- A rib that keeps a horizontal deck square to the upright plate behind it, on a robot's lift carriage. There are two, side by side.
- Measure from the corner where the deck's underside meets the plate's front face.
- M5 screws come down through the deck 25 and 53 mm from the corner, and forward through the plate 20 and 72 mm below it.
- A motor plate starts 69 mm from the corner, 26 to 34 mm below the deck. Do not touch it.
- Load: up to 70 N m on each rib, lifting the deck's front, and about 30 N m the other way, as the arm above swings round.
- 80 a year, dry, indoors.

Stiffness comes from depth, so the rib is a tall triangle: 65 mm along the deck and 90 mm down the plate. It ends 4 mm short of the motor plate. The toe is 16 mm deep and the foot 14 mm wide, and a straight slope joins them.

Halfway between the deck screws the rib is still 54 mm deep. If all 70 N m acted there, the stress would be 70,000 / (10 x 54² / 6) = 14 MPa. Strength is no concern, and thickness follows from the threads: 10 mm leaves 2.5 mm on each side of an M5.

I mill it from 6061-T6 plate and tap the two edges in a jig. The threads are 10 and 11 mm deep, and their drilled ends do not meet in the corner. The outer deck screw sees about 70 / 0.053 = 1.3 kN.

The part in build123d (millimetres):

```python
"""Gusset. The corner that the brief measures from lies at y = 61, z = 160; the deck runs from it toward -y, z is up, and x = 0 is the middle of the thickness."""

from build123d import *

PITCH = {2: 0.4, 3: 0.5, 4: 0.7, 5: 0.8, 6: 1.0, 8: 1.25}
BOX_BACK = 112
REAR_T = 12  # the rear wall carries the rails
REAR_Y = BOX_BACK - REAR_T
RAIL_SEAT = 1
RUNNER_H = 28
RAIL_Y = REAR_Y + RAIL_SEAT
SLIDE_Y = RAIL_Y - RUNNER_H
SLIDE_T = 12
DECK_Z = 160
GUSSET_T, GUSSET_TOE, GUSSET_FOOT, GUSSET_SCREW_Z, GUSSET_SCREW_Y = 10, -4, 70, (88, 140), (8, 36)
FACES = {"+Z": (0, 0, 1), "-Z": (0, 0, -1), "+Y": (0, 1, 0), "-Y": (0, -1, 0), "+X": (1, 0, 0), "-X": (-1, 0, 0)}
DOWNWARD = (Align.CENTER, Align.CENTER, Align.MAX)
CENTRE = [(0, 0)]


def on(face, at, spots=CENTRE):
    """Places on a face, z pointing out of it. Spots are (x, y), (x, z) or (y, z)."""
    point = {"Z": lambda u, v: (u, v, at), "Y": lambda u, v: (u, at, v), "X": lambda u, v: (at, u, v)}[face[1]]
    return [Location(Plane(point(*s), x_dir=(0, 1, 0) if face[1] == "X" else (1, 0, 0), z_dir=FACES[face])) for s in spots]


def grid(us, vs):
    return [(u, v) for u in us for v in vs]


def side(x):
    """A sketch plane with y and z, which extrudes to +x."""
    return Plane.YZ.offset(x)


def bore(places, d, depth, lead=0):
    with Locations(*places):
        Cylinder(d / 2, depth, align=DOWNWARD, mode=Mode.SUBTRACT)
        if lead:
            Cone(d / 2, d / 2 + lead, lead, align=DOWNWARD, mode=Mode.SUBTRACT)


def tapped(places, size, depth):
    """A blind thread, drilled three pitches deeper."""
    bore(places, size, depth)
    bore(places, round(size - PITCH[size], 1), depth + 3 * PITCH[size])


heel = SLIDE_Y - SLIDE_T
with BuildPart() as gusset:
    with BuildSketch(side(-GUSSET_T / 2)):
        Polygon((heel, DECK_Z), (GUSSET_TOE, DECK_Z), (GUSSET_TOE, DECK_Z - 16), (heel - 14, GUSSET_FOOT), (heel, GUSSET_FOOT), align=None)
    extrude(amount=GUSSET_T)
    tapped(on("+Y", heel, grid([0], GUSSET_SCREW_Z)), 5, 11)
    tapped(on("+Z", DECK_Z, grid([0], GUSSET_SCREW_Y)), 5, 10)

result = gusset.part
```
